This small connecting link joins a servo's crank to the rocker of a drone's landing leg. It must do the following:

1. Hold two 3 mm pins 30.7 mm apart, each turning in a bush 4.5 mm outside and 3 mm long that is pressed into the link.
2. Run in slots 3.4 mm wide, whose floors lie 3.8 mm from the pins' centres.
3. Pass a 6 mm shaft when the leg is up: the shaft's axis is then 5.6 mm from the line between the pins, beside a point 8.9 mm from the crank's pin.
4. Carry 475 N in compression in a hard landing. A fixed 3 mm dowel then bears on its edge 7 mm from the crank's pin, and the crank's end is pushed sideways with 67 N.

It gets damp. The yearly need is 100.

The passing shaft sets the link's width. With a 4.5 mm waist the edge lies 5.6 - 2.25 = 3.35 mm from the shaft's axis, about 0.35 mm clear of its surface. The eyes are 7 mm across, which leaves 0.3 mm to the slots' floors and 1.25 mm of metal round each bush.

At 3 mm thick it has 0.2 mm on either side in the slots and matches the bushes' length. Landing gives 475 / 13.5 mm² = 35 MPa of compression, and the dowel adds 67 x 7 / 10.1 mm³ = 46 MPa of bending. The sum of about 80 MPa is well inside 6061-T6.

It is milled in outline, with both eyes reamed in the same setting to hold their spacing. Fillets of 3.5 mm blend the eyes into the waist and end 4 mm from the pin, so the dowel meets a straight edge. A small chamfer leads each bush in.

CAD program (FreeCAD, mm):

```python
"""Link."""

import FreeCAD as App
import Part
from FreeCAD import Vector
import math

lead_in = 0.3
link_length = 30.7
link_width = 4.5
link_thickness = 3
eye_d = 7
link_bush_d = 4.5
neck_r = 3.5


def rims(piece, d):
    """The round edges of that diameter, from the lowest to the highest."""
    round_edges = [e for e in piece.Edges if isinstance(e.Curve, Part.Circle)]
    return sorted(
        [e for e in round_edges if abs(2 * e.Curve.Radius - d) < 0.001],
        key=lambda e: e.CenterOfMass.z,
    )


# Centre of the neck fillet, tangent to the eye and to the straight side
eye_r = eye_d / 2
neck_y = link_width / 2 + neck_r
neck_x = math.sqrt((eye_r + neck_r) ** 2 - neck_y ** 2)
neck = Vector(neck_x, neck_y, 0)

# Ends and middle of the fillet arc
on_eye = neck * (eye_r / (eye_r + neck_r))
on_side = Vector(neck_x, link_width / 2, 0)
middle = neck + ((on_eye - neck) + (on_side - neck)).normalize() * neck_r


def far(p):
    """The same point at the other eye."""
    return Vector(link_length - p.x, p.y, p.z)


def below(p):
    """The same point on the other side of the link."""
    return Vector(p.x, -p.y, p.z)


outline = Part.Wire([
    edge.toShape() for edge in [
        Part.Arc(on_eye, Vector(-eye_r, 0, 0), below(on_eye)),
        Part.Arc(below(on_eye), below(middle), below(on_side)),
        Part.LineSegment(below(on_side), far(below(on_side))),
        Part.Arc(far(below(on_side)), far(below(middle)), far(below(on_eye))),
        Part.Arc(far(below(on_eye)), Vector(link_length + eye_r, 0, 0), far(on_eye)),
        Part.Arc(far(on_eye), far(middle), far(on_side)),
        Part.LineSegment(far(on_side), on_side),
        Part.Arc(on_side, middle, on_eye),
    ]
])
link = Part.Face(outline).extrude(Vector(0, 0, link_thickness))

for x in (0, link_length):
    link = link.cut(Part.makeCylinder(link_bush_d / 2, link_thickness + 2, Vector(x, 0, -1)))

link = link.makeChamfer(lead_in, rims(link, link_bush_d)[-2:])

result = link
Part.show(result)
```
